A wire feeder has its rollers in front of a vertical plate, inside a box that slides off forward for clearing jams. The lid stays on the plate, guides the wire in and holds the box.

Datum: the plate's front face, on its centreline, level with the lid's inner face.

- Plate: two countersunk M3 screws from behind, 22 mm either side, 1 mm below the datum.
- Box: 68 mm wide outside, side walls 6 mm thick, front at 41 mm. Its walls have M3 threads 31 mm either side, 16 and 34 mm forward.
- Wire guide: a 7.95 mm shank through the lid, 25.5 mm forward, with a flange on top.
- Wire sensor: under the lid round the guide, held by a countersunk M3 screw 13 mm to the left.
- The box must slide on and off with the lid in place.
- 400 a year.

The lid is a 68 x 41 mm plate, 4 mm thick, which is enough to carry a light box. It is too thin for screws in its rear edge, though: an M3 thread would leave 0.5 mm on each side. A rib along the back therefore reaches 6 mm down, and the edge becomes 10 mm high with the screws in its middle.

The rib is 54 mm wide. The box is 56 mm wide inside, so it slides past with 1 mm on each side. Four clearance holes let the box's screws in from above; with those out, the lid lets the box slide off forward, while wire guide and sensor stay in line with the rollers.

The guide's hole is 8 mm with a small lead-in, a close fit for its shank. The sensor's screw is countersunk, so its head lies flush beside the guide's flange. The lid is milled from 6061-T6 from both sides, and the rib is tapped in a jig.

CAD program (CadQuery, mm):

```python
"""Feeder lid."""

import cadquery as cq

SIDES = (-1, 1)
PITCH = {2.5: 0.45, 3: 0.5, 4: 0.7, 5: 0.8, 6: 1, 8: 1.25}
TAP_DRILL = {2.5: 2.05, 3: 2.5, 4: 3.3, 5: 4.2, 6: 5, 8: 6.8}
CLEAR = {2.5: 2.9, 3: 3.4, 4: 4.5, 5: 5.5, 6: 6.6, 8: 9}
SUNK_HEAD = 2.24  # head diameter over thread diameter
LEAD_IN = 0.4  # chamfer at seats and shaft ends
BOX_W = 68
BOX_D = 41
BOX_SIDE = 6
LID_T = 4
LID_RIB, RIB_SCREW_X = (54, 8, 6), 22  # the lid is screwed to the plate, and the box slides off to the front
LID_SCREW_Y = (-16, -34)
WIRE_Y = -25.5
GUIDE_BORE = 8
WIRE_SENSOR_SCREW = -13

RIB_Z = (LID_T - LID_RIB[2]) / 2  # of its screws, from the lid's inner face
LID_SCREWS = [(s * (BOX_W - BOX_SIDE) / 2, y) for s in SIDES for y in LID_SCREW_Y]


def box_end():
    """The lid's plate and rib, with the guide's hole and the rib's threads."""
    wide, deep, high = LID_RIB
    plate = cq.Workplane("XY", origin=(0, -BOX_D / 2, 0)).box(BOX_W, BOX_D, LID_T, centered=(True, True, False))
    rib = cq.Workplane("XY", origin=(0, -deep / 2, -high)).box(wide, deep, high, centered=(True, True, False))
    rib_screws = [(s * RIB_SCREW_X, 0) for s in SIDES]
    return (
        plate.union(rib)
        # Threads at their major diameter; a blind one is drilled three pitches deeper.
        .copyWorkplane(cq.Workplane("XZ", origin=(0, 0, RIB_Z)))
        .pushPoints(rib_screws)
        .circle(3 / 2)
        .cutBlind(5)
        .pushPoints(rib_screws)
        .circle(TAP_DRILL[3] / 2)
        .cutBlind(5 + 3 * PITCH[3])
        # A bored seat with its lead-in.
        .copyWorkplane(cq.Workplane("XY", origin=(0, 0, LID_T)))
        .pushPoints([(0, WIRE_Y)])
        .cskHole(GUIDE_BORE, GUIDE_BORE + 2 * LEAD_IN, 90)
    )


lid = (
    box_end()
    .copyWorkplane(cq.Workplane("XY", origin=(0, 0, LID_T)))
    .pushPoints([(WIRE_SENSOR_SCREW, WIRE_Y)])
    .cskHole(CLEAR[3], SUNK_HEAD * 3, 90)
    .pushPoints(LID_SCREWS)
    .hole(CLEAR[3])
)

result = lid
```
